This shield wraps the front half of a round floor robot, moves 4 mm rearward when struck, and takes blows of 0.13 J daily; 100,000 are needed a year. Measured in mm from the robot's axis and the floor, with angles from the nose, the chassis has a radius of 140.5 and a rim 30 high, guide posts 5.4 thick stand at 52 either side and 123.5 ahead with shoulders at 31 and washers 9 wide at 33.2, levers swing past these posts at 38, the top shell overhangs at 72.8 with a radius of 150.9, and the rear shell starts on lines slanting 31° through 149.5 across and 24.3 behind. It carries an infrared board at 47, screwed at radius 148 and ±27° and ±60°, which looks out between 47 and 61 over 126 either side, and bottom strips at 23.4, screwed at radius 151 and ±8.2°, 38.8°, 65.3° and 90.6°.

The shield must stand out 4 mm beyond the top shell to be struck first, so its radius is 155 mm at the top. It is a 2 mm ABS band, injection moulded, that leans in by 0.7° toward the bottom for draft. Its ends follow the rear shell's slant 7 mm ahead of it, which leaves 3 mm after full travel straight back. Struck on one side, the shield turns about the far post, and its near end meets the rear shell when the near arm has moved only 2.5 mm; there the shell stops it, not the slot. A gap of 12 mm would keep the two apart.

Two arms reach back to the guide posts. Their slots are 0.4 mm wider than a post and 4 mm longer, so they guide the travel and stop it at both ends. Each arm is 2 mm thick, with cheeks on both sides that make it a channel, because it takes the blow.

The band would sag at its ends, so a skid there slides on the chassis rim with 0.1 mm of play.

Four posts carry the infrared board and eight bosses take the strips. All of this draws vertically; only the window, 252 x 14 mm, needs a slide.

CAD program (CadQuery, mm):

```python
"""Bumper."""

import math
import cadquery as cq

SIDES = (-1, 1)
WALL = 2
DRAFT, DEEP = 1, 0.7  # degrees: usual; on deep walls and pilot holes
LEAD = 0.3
SMALL = 2.2
MEDIUM = 2.5
PILOT, BOSS = 0.79, 2.15  # hole and boss of a thread-forming screw, in its diameters
BUMPER_R, BODY_R, NOSE_R, TOP = 155, 151.5, 140.5, 76
SEAM = 30
WING, WING_SLANT = (149.5, 24.3), 31  # corner where the rear shell begins
STRIP_Z = 20
STRIP_T = 3.4
STRIP_SCREW_R = 151
STRIP_SCREWS = [8.2, 38.8, 65.3, 90.6]
BUMPER_TOP, BUMPER_GAP, BUMP = 72.4, 7, 4  # BUMP: its travel
VISOR_X, VISOR_Z = 126, (47, 61)  # infrared window
IR_Z = 47
IR_SCREW_R = 148
IR_SCREWS = [-60, -27, 27, 60]
KEEPER, KEEPER_Z, SKID_Y = (52, -123.5), 31, -8.5
LEVER_Z = 38


def tan(a):
    return math.tan(math.radians(a))


def rim(r, a):
    """The point at radius r, a degrees round from the nose toward side R."""
    return r * math.cos(math.radians(a - 90)), r * math.sin(math.radians(a - 90))


def both(*points):
    return [(side * x, y) for side in SIDES for x, y in points]


def block(x0, x1, y0, y1, start, end, draft=DRAFT):
    """The rectangle holds at start and narrows toward end by the draft."""
    plane = cq.Plane(((x0 + x1) / 2, (y0 + y1) / 2, start), (1, 0, 0), (0, 0, end - start))
    return cq.Workplane(plane).rect(x1 - x0, y1 - y0).extrude(abs(end - start), taper=draft)


def spun(profile, sweep=360):
    """A profile (r, z) revolved about the Z axis."""
    return cq.Workplane("XZ").polyline(profile).close().revolve(sweep, (0, 0), (0, 1))


def cone(r0, z0, r1, z1):
    return spun([(0, z0), (r0, z0), (r1, z1), (0, z1)])


def placed(body, places):
    solid = body.val()
    return cq.Workplane("XY").pushPoints(places).eachpoint(lambda loc: solid.moved(loc))


def holes(d, at, mouth, end):
    """Cored holes with a lead-in at the mouth."""
    way, r = math.copysign(1, end - mouth), d / 2
    profile = [
        (0, mouth),
        (r + LEAD, mouth),
        (r, mouth + way * LEAD),
        (r - abs(end - mouth) * tan(DEEP), end),
        (0, end),
    ]
    return placed(spun(profile), at)


def behind(shift=0):
    """The field behind the slanted joint between bumper and rear shell."""
    y = lambda x: WING[1] + shift + (x - WING[0]) * tan(WING_SLANT)
    return [(-170, y(170)), (-120, y(120)), (120, y(120)), (170, y(170)), (170, 170), (-170, 170)]


BUMPER_FOOT = STRIP_Z + STRIP_T


def bumper_r(z, inset=0):
    return BUMPER_R - inset - (BUMPER_TOP - z) * tan(DEEP)


def core(z):
    """The space inside the thickened foot of the wall, below z."""
    r = bumper_r(z, 3)
    return cone(r + (z - BUMPER_FOOT) * tan(DRAFT), BUMPER_FOOT, r, z)


band = [
    (bumper_r(BUMPER_FOOT, WALL), BUMPER_FOOT),
    (bumper_r(BUMPER_FOOT), BUMPER_FOOT),
    (bumper_r(BUMPER_TOP), BUMPER_TOP),
    (bumper_r(BUMPER_TOP, WALL), BUMPER_TOP),
]
bumper = spun(band, 210).rotate((0, 0, 0), (0, 0, 1), -90 - 210 / 2)
bumper = bumper.cut(
    cq.Workplane("XY", origin=(0, 0, BUMPER_FOOT))
    .polyline(behind(-BUMPER_GAP))
    .close()
    .extrude(TOP - BUMPER_FOOT, taper=-DEEP)
)
visor = (
    cq.Workplane("XY")
    .box(2 * VISOR_X, 100, VISOR_Z[1] - VISOR_Z[0])
    .edges("|Y")
    .fillet(4)
    .translate((0, -110, sum(VISOR_Z) / 2))
)
bumper = bumper.cut(visor)

places = both(*[rim(STRIP_SCREW_R, a) for a in STRIP_SCREWS])
r = (BOSS * SMALL + 0.4) / 2
boss = cone(r, BUMPER_FOOT, r - 6.5 * tan(DRAFT), BUMPER_FOOT + 6.5)
bumper = bumper.union(placed(boss, places))
bumper = bumper.cut(holes(PILOT * SMALL, places, BUMPER_FOOT, BUMPER_FOOT + 6.5))

# posts of the infrared board and the two slotted arms
places = [rim(IR_SCREW_R, a) for a in IR_SCREWS]
r = BOSS * SMALL / 2
post = cone(r + (IR_Z - BUMPER_FOOT) * tan(DEEP), BUMPER_FOOT, r, IR_Z)
bumper = bumper.union(placed(post, places))
rib = block(-1, 1, -153.4, -IR_SCREW_R - 1.6, BUMPER_FOOT, VISOR_Z[0] - 3, DEEP)
for a in IR_SCREWS:
    bumper = bumper.union(rib.rotate((0, 0, 0), (0, 0, 1), a))
bumper = bumper.cut(holes(PILOT * SMALL, places, IR_Z, IR_Z - 9))

x, y = KEEPER
lean = WALL * tan(DRAFT)
arm = (
    cq.Workplane("XZ", origin=(x, y, KEEPER_Z))
    .polyline([(-5, 0), (5, 0), (5 - lean, WALL), (lean - 5, WALL)])
    .close()
    .extrude(y + 150)
)
arm_end = (
    cq.Workplane("XZ", origin=(x, y, KEEPER_Z))
    .polyline([(0, 0), (5, 0), (5 - lean, WALL), (0, WALL)])
    .close()
    .revolve(180, (0, 0), (0, 1))
)
r = BOSS * MEDIUM / 2 + 0.05
slot_end = cone(r, KEEPER_Z, r + lean, KEEPER_Z + WALL)
slot = block(
    x - 2.9 - lean, x + 2.9 + lean, y - BUMP - 1 - lean, y + 1 + lean, KEEPER_Z + WALL, KEEPER_Z
)
arm = arm.union(arm_end).cut(slot).cut(placed(slot_end, [(x, y), (x, y - BUMP)]))
for cx in (x - 5.45, x + 5.45):  # make each arm a channel
    arm = arm.union(block(cx - 0.75, cx + 0.75, y - 27.5, y + 0.5, KEEPER_Z, LEVER_Z - 1))
arm = arm.union(block(x - 6.2, x + 6.2, y - 27.5, y, KEEPER_Z, BUMPER_FOOT).cut(core(KEEPER_Z)))
arm = arm.intersect(
    cq.Workplane("XY", origin=(0, 0, BUMPER_FOOT))
    .circle(bumper_r(KEEPER_Z, 1))
    .extrude(LEVER_Z - BUMPER_FOOT)
)
bumper = bumper.union(arm).union(arm.mirror("YZ"))

# each end rides on the chassis's rim by a skid, and a rib runs under the top shell
z = SEAM + 0.1
outline = (NOSE_R - 5, BUMPER_R - 1.3, SKID_Y - 3.5, SKID_Y + 3.5)
skid = (
    block(*outline, z, z + WALL)
    .union(block(*outline, z, BUMPER_FOOT).cut(core(z)))
    .union(block(BODY_R - 4.5, BUMPER_R - 1.3, SKID_Y - 1.1, SKID_Y + 1.1, z + WALL, BUMPER_TOP, DEEP))
)
bumper = bumper.union(skid).union(skid.mirror("YZ"))

result = bumper
```
